- Job: the rear cross plate of a robot's pedestal. It braces the two side plates and the top plate, and lets a fitter reach a grease plug.
- Datum: middle of its lower edge, which lies 12 mm above the floor.
- Side plates: they lean inwards by 9°. Their inner faces are 258.7 mm from the middle at the lower edge.
- Top plate: its underside is 384 mm above the lower edge.
- Access: the plug is above a 170 mm opening in the top plate, centred 224 mm in front of this plate's inner face. A hand with a key must get there.
- Load: 2.6 kN sideways along the upper edge, reversing, from the robot's peak turning torque.
- Indoors, in powder dust.
- 300 a year.

The neighbours fix the outline: a trapezium 384 high, 517 wide below and 396 above. What I choose is the thickness and the way in for the hand.

I laser-cut it from 12 mm S235, which welds readily to the sides and top, and paint it with the finished pedestal. The opening is 220 by 200 mm, at mid-height, and passes a forearm and a key. Its corners have a radius of 40, so the reversing load meets no sharp notch.

The opening turns the plate into a frame with two legs, each at least 102 mm wide. Each takes 1.3 kN. Over half the opening's height that is 130 N m, and on a 12 by 102 section it gives about 6 MPa. Strength is no problem, and 92 mm of plate remains above and below the opening.

CAD program (OpenSCAD, mm):

```openscad
// Pedestal back.

$fn = 96;

STAND_HIGH = 415;
STAND_LEAN = 9;
STAND_TOP = [460, 420, 19];
PLATE = 12;
HAND_HOLE = [220, 200];
STAND_CLEAR = STAND_HIGH - STAND_TOP[2] - PLATE;
SIDE_HIGH = (STAND_CLEAR - PLATE * sin(STAND_LEAN)) / cos(STAND_LEAN);
SIDE_FOOT = STAND_TOP[1] / 2 + SIDE_HIGH * sin(STAND_LEAN) - PLATE * cos(STAND_LEAN);

module patch(size, centre = [0, 0], radius = 0) {
    translate(centre)
        offset(r = radius)
            square([size[0] - 2 * radius, size[1] - 2 * radius], center = true);
}

module web_outline() {
    top = SIDE_FOOT - STAND_CLEAR * tan(STAND_LEAN);
    polygon([[-SIDE_FOOT, 0], [SIDE_FOOT, 0], [top, STAND_CLEAR], [-top, STAND_CLEAR]]);
}

linear_extrude(height = PLATE)
    difference() {
        web_outline();
        patch(HAND_HOLE, [0, STAND_CLEAR / 2], 40);
    }
```
